Two brackets hold the push handle of a loaded tool cart, one near each end of a round tube.

- The tube is 22 mm across and runs level, its centre 58 mm from the cart's end panel.
- The panel has two 7 mm holes for each bracket, 17 mm above and below the tube's centre height. The pairs are 538 mm apart.
- The M6 screws must be reached with a hex key once the tube is in place.
- The tube must stay in its brackets while the handle is handled for welding.
- People push with 220 N and lean with 250 N, sometimes right at one end.
- No sharp corners near hands.
- The same part should serve left and right. 1,200 a year.

Leaning is a vertical load, so the main plate stands upright, 51 mm deep, with a 30 mm foot bent against the panel. With 250 N on one bracket the moment is 250 × 58 = 14.5 N·m. The upper screw then pulls about 340 N, and the foot sees about 120 MPa beside the bend. In 2.66 mm S355 that leaves plenty for a harder heave. The harder sheet gets a 4 mm inside bend radius.

The saddle is a 22.5 mm hole that the plate's end cuts open 4.75 mm past its centre. The mouth is 20.4 mm, too narrow for the tube, which slides in endways and stays there for welding.

The screws' centres lie 6 mm clear of the tube, so a 4 mm key passes straight in. Outer corners are rounded to 14 mm. The bracket is the same above and below its middle, so turning it over makes the other hand.

The model, in OpenSCAD:

```openscad
// Handle bracket.

$fn = 96;

T = 2.66;  // 12 gauge
HARD_BEND_R = 4;  // for S355, as the bracket bears a leaning hand
CORNER_R = 3;
BOLT_HOLE = 7;
TUBE_D = 22;
HANDLE_REACH = 58;
BRACKET_H = 51;
BRACKET_R = 14;
BRACKET_L = HANDLE_REACH + 5;  // the saddle wraps past the tube's middle and holds it captive
SADDLE_D = TUBE_D + 0.5;
SADDLE_AT = HANDLE_REACH + (SADDLE_D - TUBE_D) / 2;  // the tube lies on the saddle's bottom
FOOT = 30;
FOOT_HOLE_AT = 17;
FOOT_HOLE_SPAN = 34;  // a bit holder passes the tube; the lower screws can also hold a tool plate behind the panel

eps = 0.01;
CUT = 2 * (T + eps);  // centred on an outer face, reaches through the sheet

// Rectangle with its corner at the origin rounded.
module bend_outline(size, radius) {
    hull() {
        translate([radius, radius]) circle(radius);
        translate([radius, 0]) square([size.x - radius, size.y]);
        translate([0, radius]) square([size.x, size.y - radius]);
    }
}

// Section of the sheet, bent to an L with the given inner radius.
module bent_section(length, foot, radius) {
    difference() {
        bend_outline([length, foot], radius + T);
        translate([T, T]) bend_outline([length, foot], radius);
    }
}

// Cutter that rounds a sheet corner at the origin, with the sheet towards -x and -y.
module corner_cutter(radius) {
    linear_extrude(CUT, center = true)
        translate([-radius, -radius])
            difference() {
                square(radius + eps);
                circle(radius);
            }
}

difference() {
    linear_extrude(BRACKET_H, center = true)
        bent_section(BRACKET_L, FOOT, HARD_BEND_R);

    for (side = [0, 1]) mirror([0, 0, side]) {
        translate([BRACKET_L, 0, BRACKET_H / 2])
            rotate([90, 0, 0]) corner_cutter(BRACKET_R);
        translate([0, FOOT, BRACKET_H / 2])
            rotate([90, 0, 90]) corner_cutter(CORNER_R);
    }

    translate([SADDLE_AT, 0, 0])
        rotate([90, 0, 0]) cylinder(d = SADDLE_D, h = CUT, center = true);

    for (z = [-1, 1] * FOOT_HOLE_SPAN / 2)
        translate([0, FOOT_HOLE_AT, z])
            rotate([0, 90, 0]) cylinder(d = BOLT_HOLE, h = CUT, center = true);
}
```
